A robot's cup gripper has an air slide that presses a lid on the cup with 19.6 N, centred 127 mm ahead of the tool face, and this part hangs the slide from the gripper's mounting tongue. From the tool face and its axis, the 24 mm wide tongue runs from 2 mm behind to 10 mm ahead and up to 64 mm, with M4 threads in its side (6 ahead, 46 up) and top (4 ahead, 5 aside); the slide, equally wide and high, lies 46 to 73 mm ahead, with threads at 59 ahead, 46 up and at 52 ahead, 5 aside. Its moving table, 22 mm wide, lies 36 to 72 mm ahead and rises to 61 mm with the lid up. A hose arm needs two M4, 48 and 64 mm ahead and 30 up, on a face 25 mm aside; behind, the wrist's nose is Ø63 from 11 mm and Ø66 from 28 mm, and beyond it is the arm's fork, which this bracket would hit if the controller did not hold the wrist's bend to 95° either way instead of 145°. Tea splashes everything, and 400 are made a year.

Tongue and slide have the same width and height, so one straight channel can sit over both and line them up. It is 24.1 mm wide inside, which leaves 0.05 mm on each side, and its 4 mm roof rests on both tops.

I mill it from a 6061-T6 block and anodise it black. The lid's push bends it with 19.6 × 0.123 = 2.4 N m at the tongue. The far wall alone, 13 × 47 mm, would see 2400 / (13 × 47² / 6) = 0.5 MPa, so load does not set the walls. Their outer faces stand 25 mm aside, which puts the hose arm where it belongs and gives its screws 7 mm of thread.

The channel ends flush with the tongue, 2 mm behind the tool face and 9 mm short of the nose's Ø63 step. A tail to 30 mm behind the tool face would carry nothing. It would hit the nose unless a Ø68 relief were bored from the rear, and it would bring the bracket 28 mm nearer the arm's fork.

The near wall has a long bevel, and below it a lip that shields the slide's moving table.

CAD program (CadQuery, mm):

```python
"""Lid bracket. A channel that carries the lid cylinder from the gripper plate's tongue.

The origin is the tool face on its axis: -X is ahead and +Z up. The side screws go in from the near side, -Y; the hose arm sits on the far side, +Y.
"""

import math
import cadquery as cq

PITCH = {3: 0.5, 4: 0.7, 5: 0.8, 6: 1, 8: 1.25, 10: 1.5}
CLEAR = {3: 3.4, 4: 4.5, 5: 5.5, 6: 6.6, 8: 9, 10: 11}


def tap_drill(m):
    return round(m - PITCH[m], 1)


def drill_depth(m, depth):
    return depth + 3 * PITCH[m]


def tap_shape(m, depth):
    core, floor = tap_drill(m) / 2, drill_depth(m, depth)
    profile = [(0, 0), (m / 2, 0), (m / 2, -depth), (core, -depth), (core, -floor), (0, -floor - core / math.tan(math.radians(70)))]
    return cq.Workplane("XY").polyline(profile).close().revolve(360, (0, 0, 0), (0, 1, 0))


LINE_ARM_HOLES = [(-64, 30), (-48, 30)]
TONGUE_HALF = 12
TONGUE_TOP = 64
CHANNEL, CHANNEL_HALF, CHANNEL_LOW, CHANNEL_TOP = (-73, 2), 25, 21, 68  # it ends flush with the back of the tongue
CHANNEL_SLOTS, CHANNEL_TOP_HOLES = [(-59, 46), (-6, 46)], [(-52, 5), (-4, 5)]
CHANNEL_PLAY, CHANNEL_SINK, CHANNEL_SLIDE, CHANNEL_EDGE = 0.05, 4.5, (-1, 8), 4
CHANNEL_CREASE, CHANNEL_SLOPE, CHANNEL_SLOPE_L = 34, 38, 17.5  # the long bevel of the near wall: where it starts, its angle and its width
CHANNEL_FLANGE, CHANNEL_FLANGE_END = 10, -17  # under it a flange shields the lid's table
CHANNEL_LENGTH = CHANNEL[1] - CHANNEL[0]


def channel_slots(width, depth):
    low, high = CHANNEL_SLIDE
    return (
        cq.Workplane("XZ", origin=(0, -CHANNEL_HALF, 0))
        .pushPoints([(x, z + (low + high) / 2) for x, z in CHANNEL_SLOTS])
        .slot2D(high - low + width, width, 90)
        .extrude(-depth)
    )


def block(x0, x1, y0, y1, z0, z1):
    return cq.Workplane("XY", origin=(x0, y0, z0)).box(x1 - x0, y1 - y0, z1 - z0, centered=False)


inner = TONGUE_HALF + CHANNEL_PLAY
part = (
    cq.Workplane("YZ", origin=(CHANNEL[0], 0, 0))
    .polyline([
        (-CHANNEL_HALF, CHANNEL_LOW), (-CHANNEL_HALF, CHANNEL_TOP), (CHANNEL_HALF, CHANNEL_TOP), (CHANNEL_HALF, CHANNEL_LOW),
        (inner, CHANNEL_LOW), (inner, TONGUE_TOP), (-inner, TONGUE_TOP), (-inner, CHANNEL_LOW),
    ])
    .close()
    .extrude(CHANNEL_LENGTH)
    .faces(">Z").edges("|X").chamfer(CHANNEL_EDGE)
)
part = part.union(block(CHANNEL[0], CHANNEL_FLANGE_END, -CHANNEL_HALF, -inner, CHANNEL_FLANGE, CHANNEL_LOW))

# tilted to the bevel, with its origin on the crease
slope = (
    cq.Workplane("YZ", origin=(CHANNEL[0], -CHANNEL_HALF, CHANNEL_CREASE))
    .transformed(rotate=(0, 0, CHANNEL_SLOPE))
    .moveTo(-15, -CHANNEL_SLOPE_L)
    .rect(15, CHANNEL_SLOPE_L + 4, centered=False)
    .extrude(CHANNEL_LENGTH)
)
part = part.cut(slope)

part = part.cut(channel_slots(9, CHANNEL_SINK)).cut(channel_slots(CLEAR[4], CHANNEL_HALF))

top_holes = (
    cq.Workplane("XY", origin=(0, 0, CHANNEL_TOP))
    .pushPoints(CHANNEL_TOP_HOLES)
    .circle(CLEAR[4] / 2)
    .extrude(TONGUE_TOP - CHANNEL_TOP)
)
part = part.cut(top_holes)

for x, z in LINE_ARM_HOLES:
    part = part.cut(tap_shape(4, 7).translate((x, CHANNEL_HALF, z)))

result = part
```
